Three of these idler gears share the load between a sun and a ring gear, so 15,000 are needed a year. The sun has 12 teeth of module 0.4, 20°, shifted +0.5, on a centre distance of 12 mm, and the fixed ring has 108 teeth shifted to match; each gear turns on a drawn-cup needle bearing, 10 mm outside and 9 mm long, with up to 0.007 mm of play, between two 12 mm shims whose faces are 12.2 mm apart. At peak each mesh carries 528 N, the gear turns at 675 rpm in grease, and the carrier may have no more than 0.035 mm of play at the 12 mm radius.

A 12 mm centre distance at module 0.4 leaves 60 teeth for sun and planet together, so the planet has 48. It is shifted -0.5 to suit the sun, which gives 19.6 mm over the tips.

528 N on such small teeth makes flank pressure the limit. I use all the width there is, 12 mm with 0.2 mm of end play, and choose 16MnCr5, hobbed and case-hardened. Bore and faces are ground afterwards, because hardening moves them.

The teeth are thinned by 0.02 mm. With the needles' 0.007 mm that makes 0.027 mm at the carrier, inside the limit. A drawn cup takes its shape from its seat, so the bore is 9.988 mm, the middle of N6. The rim between bore and tooth roots is 3.9 mm thick and holds the cup round.

CAD program (build123d, mm):

```python
"""Planet."""

import math
from collections import namedtuple
from build123d import *

CUP_PRESS = 0.012  # a needle bearing's drawn cup takes its size from a bore in the middle of N6
EDGE, RAMP = 0.4, 0.3  # lead-in chamfer; a lower step than RAMP is all chamfer
Ring = namedtuple("Ring", "bore outside width")
NEEDLES = Ring(6, 10, 9)
MODULE, PRESSURE_ANGLE = 0.4, 20
PLANET_TEETH = 48
SHIFT = 0.5  # the sun outward, planets and ring inward
BACKLASH = 0.02  # off the planets' teeth: with the needles' play, up to 7.7 arcmin at the output
PLANET_TIP_D = MODULE * (PLANET_TEETH + 2 - 2 * SHIFT)
PLANET_W = 12


def polar(r, angle, *z):
    return (r * math.cos(math.radians(angle)), r * math.sin(math.radians(angle)), *z)


def stepped(z, *steps, bore=False, edge=EDGE):
    """Corners (diameter, z) of a shaft or bore that rises from z by steps (diameter, up to); each outer edge is chamfered."""
    way, corners = -1 if bore else 1, []
    for k, (d, top) in enumerate(steps):
        below, above = (way * (d - steps[n][0]) / 2 if 0 <= n < len(steps) else math.inf for n in (k - 1, k + 1))
        low, high = (0 if not d else step if step < RAMP else min(edge, step / 2, (top - z) / 3) for step in (below, above))
        corners += [(d - 2 * way * low, z), (d, z + low)] if low > 0 else [(d, z)]
        corners += [(d, top - high), (d - 2 * way * high, top)] if high > 0 else [(d, top)]
        z = top
    return [corner for k, corner in enumerate(corners) if k == 0 or math.dist(corner, corners[k - 1]) > 1e-6]


def half_section(outside, bore=None):
    """The sketch that is revolved into a turned piece."""
    inside = bore or [(0, outside[0][1]), (0, outside[-1][1])]
    with BuildSketch(Plane.XZ) as section:
        Polygon(*[(d / 2, z) for d, z in outside + inside[::-1]], align=None)
    return section.sketch


def flank(teeth, shift, thinning, r0, r1, count=5):
    """Points (radius, degrees from the tooth's middle) of an involute flank."""
    alpha = math.radians(PRESSURE_ANGLE)
    base = MODULE * teeth / 2 * math.cos(alpha)
    half = (math.pi / 2 + 2 * shift * math.tan(alpha) - thinning / MODULE) / teeth + math.tan(alpha) - alpha
    radii = [max(r0, base) + (r1 - max(r0, base)) * (k / (count - 1)) ** 1.5 for k in range(count)]
    rolls = [math.acos(min(1, base / r)) for r in radii]
    return [(r, math.degrees(half - math.tan(a) + a)) for r, a in zip(radii, rolls)]


def gear_outline(teeth, side, root, turn=0):
    """A sketch of teeth with that flank, one of them centred at the angle turn."""
    pitch, (foot, foot_angle), (tip, tip_angle) = 360 / teeth, side[0], side[-1]
    with BuildSketch() as gear:
        with BuildLine():
            for middle in (turn + k * pitch for k in range(teeth)):
                for way in (-1, 1):
                    Spline(*[polar(r, middle + way * a) for r, a in side])
                    if foot > root:
                        Line(polar(root, middle + way * foot_angle), polar(foot, middle + way * foot_angle))
                ThreePointArc(polar(tip, middle - tip_angle), polar(tip, middle), polar(tip, middle + tip_angle))
                ThreePointArc(polar(root, middle + foot_angle), polar(root, middle + pitch / 2), polar(root, middle + pitch - foot_angle))
        make_face()
    return gear.sketch


def spur_outline(teeth, shift, thinning):
    """What the hob leaves; the blank's diameter gives the tips."""
    root, over_tip = (MODULE * (teeth / 2 + height + shift) for height in (-1.25, 1.05))
    return gear_outline(teeth, flank(teeth, shift, thinning, root, over_tip), root)


PLANET_OUTSIDE = stepped(0, (PLANET_TIP_D, PLANET_W))
PLANET_SEAT_D = NEEDLES.outside - CUP_PRESS
PLANET_BORE = stepped(0, (PLANET_SEAT_D, PLANET_W), bore=True)

with BuildPart() as planet:
    revolve(half_section(PLANET_OUTSIDE, PLANET_BORE), Axis.Z)
    extrude(spur_outline(PLANET_TEETH, -SHIFT, BACKLASH), amount=PLANET_W, mode=Mode.INTERSECT)

result = planet.part
```
